A talking toy records its players' voices. Its microphone must hear them through the front opening, not the speaker or pump inside the case.

The microphone is a round capsule, 6 mm across and 2.7 mm high, standing on a circuit board. Take the board's face as datum. A rigid black moulding lies against that face and has a round pocket over the capsule, on the same axis: 8.0 mm across at its floor, 8.1 mm at the board and 3.7 mm deep. A sound hole of 2.5 mm leads forward from the middle of the floor.

Design the piece that fills the space between capsule and pocket. It is pushed on by hand before the moulding goes on. There is no load beyond that of assembly, but some damp may reach it. We need 100,000 a year.

Sound must have only one way to the capsule, so the piece has to seal against both capsule and pocket, and it should pass on little vibration. Pressed silicone does all of this.

The bore is 5.64 mm, so it stretches by 0.36 mm over the capsule and stays on by itself. The outside is 7.4 mm, with a 0.6 mm bevel at the front to lead it in. An outside of 8.2 mm, to press on the pocket's side as well, would be too big: the wall would be 1.28 mm thick, and the gap beside the capsule is only about 1.0 mm. Silicone gives way but hardly shrinks, and such a piece would hold 130 mm³ where the closed pocket leaves 111 mm³, so it would hold the moulding off the board and choke the sound hole. At 7.4 mm the wall is 0.88 mm thick. That makes 91 mm³ and about 7.7 mm across once stretched over the capsule, which clears the pocket's side and leaves the seal to the front lip.

The front lip matters most. Between capsule and pocket floor there is 3.7 − 2.7 = 1.0 mm. The lip is 1.3 mm thick, so closing the moulding squeezes it by 0.3 mm, or 23%, and seals round the sound hole. Its own hole is 3 mm, a little larger than the 2.5 mm in front, so a small offset doesn't cover the sound path.

The piece is a plain turned shape, parted at its open end.

CAD program (CadQuery, mm):

```python
"""Microphone boot."""

import cadquery as cq

MIC_D = 6
MIC_H = 2.7
BOOT_D = 8  # across the pocket's floor
BOOT_H = 4


def turned(*profile):
    """A solid of revolution about Z from (radius, height) points."""
    return cq.Workplane("XZ").polyline(profile).close().revolve(360, (0, 0, 0), (0, 1, 0))


bore, r = 0.94 * MIC_D / 2, BOOT_D / 2 - 0.3  # clear of the pocket's side: silicone needs room to give way

result = turned((bore, 0), (r, 0), (r, BOOT_H - 0.6), (r - 0.6, BOOT_H), (1.5, BOOT_H), (1.5, MIC_H), (bore, MIC_H))
```
